A charging dock empties this robot vacuum's bin through a hole in the bin's floor. The hole must stay shut while the robot cleans and open by itself at the dock.
- Hole in the bin's floor: 24 mm long (fore and aft) by 29 mm wide.
- The bin stands over a port in the chassis, 37.7 x 36.7 mm at that level and 14.8 mm deep. The port reaches 9.8 mm ahead of the hole, and just under 4 mm past its other sides.
- The bin is put in from above and can sit up to 1.6 mm off its place to either side. Fore and aft, only foam gaskets centre it.
- The robot's fan sucks upward through the hole, and the dock's fan sucks downward.
- Only a few grams of dust rest on it with both fans off.
- No power, spring or hinge pin is available.
- 50,000 a year.

Suction alone has to work this valve, so a thin sheet that bends is enough: PET film, 0.5 mm thick, die cut.

It measures 33.8 x 32.8 mm and lies against the underside of the bin, inside the chassis port, with 1.9 mm clear all round while the bin sits exactly in its place. It overlaps the hole by 1.9 mm at the sides and rear, where the robot's suction presses it shut. The 7.9 mm strip ahead of the hole is glued down and serves as the hinge.

That leaves 25.9 mm free to bend. With PET at about 3 GPa, 1 kPa of suction from the dock first bends the tip by 1 to 2 mm. Five grams of dust bend it by about 0.1 mm, so it stays shut with both fans off. How far it opens in the dock's air stream is to be tested. The corners are rounded by 2 mm, like the port's.

The bin's play sets the flap's size. A flap that nearly fills the port, with 0.45 mm clear, lands over 1 mm on the port's rim when the bin sits 1.6 mm to one side; there the bin pins it and the dock can't open it. With 1.9 mm clear, this one still misses the rim by 0.3 mm, which is left for gluing it on a little out of place.

The model, in build123d:

```python
"""Right flap. Glued along its front edge: the robot's fan draws it shut, and the dock's bends it open.

x runs aft and y to the left from the robot's middle; z runs down from the underside of the bin.
"""

from build123d import *

DRAFT = 0.6
PORT_X = 22, 60
PORTS_Y = (-95, -58), (70.5, 97)


def rect(x0, x1, y0, y1, radius=0):
    with BuildSketch() as sketch:
        with Locations(((x0 + x1) / 2, (y0 + y1) / 2)):
            Rectangle(abs(x1 - x0), abs(y1 - y0))
        if radius:
            fillet(sketch.vertices(), radius)
    return sketch.sketch


def each(sketches):
    return Sketch([face for sketch in sketches for face in sketch.faces()])


def drafted(sketch, z0, z1, draft=DRAFT, at=None):
    """The sketch drawn from z0 to z1, narrowing on its way; it has its own size at z0, or at the height given."""
    neutral = Plane((0, 0, z0 if at is None else at), z_dir=(0, 0, z1 - z0))
    prisms = [Solid.extrude(face.moved(Pos(0, 0, z0)), (0, 0, z1 - z0)) for face in sketch.faces()]
    return [prism.draft([f for f in prism.faces() if abs(f.normal_at().Z) < 0.5], neutral, draft) if draft else prism for prism in prisms]


def pad(sketch, z0, z1, draft=DRAFT, at=None, on=Location(), mode=Mode.ADD):
    add([on * solid for solid in drafted(sketch, z0, z1, draft, at)], mode=mode)


def ports(grow=0):
    return each(rect(PORT_X[0] - grow, PORT_X[1] + grow, y0 - grow, y1 + grow, max(2 + grow, 2)) for y0, y1 in PORTS_Y)


def flap_outline(port):
    """Clear of the port's rim even when the bin sits to one side."""
    return ports(-2.1).faces()[port]


sketch = flap_outline(0)
thickness = 0.5

with BuildPart() as sheet:
    pad(sketch, 0, thickness, 0)

result = sheet.part
```
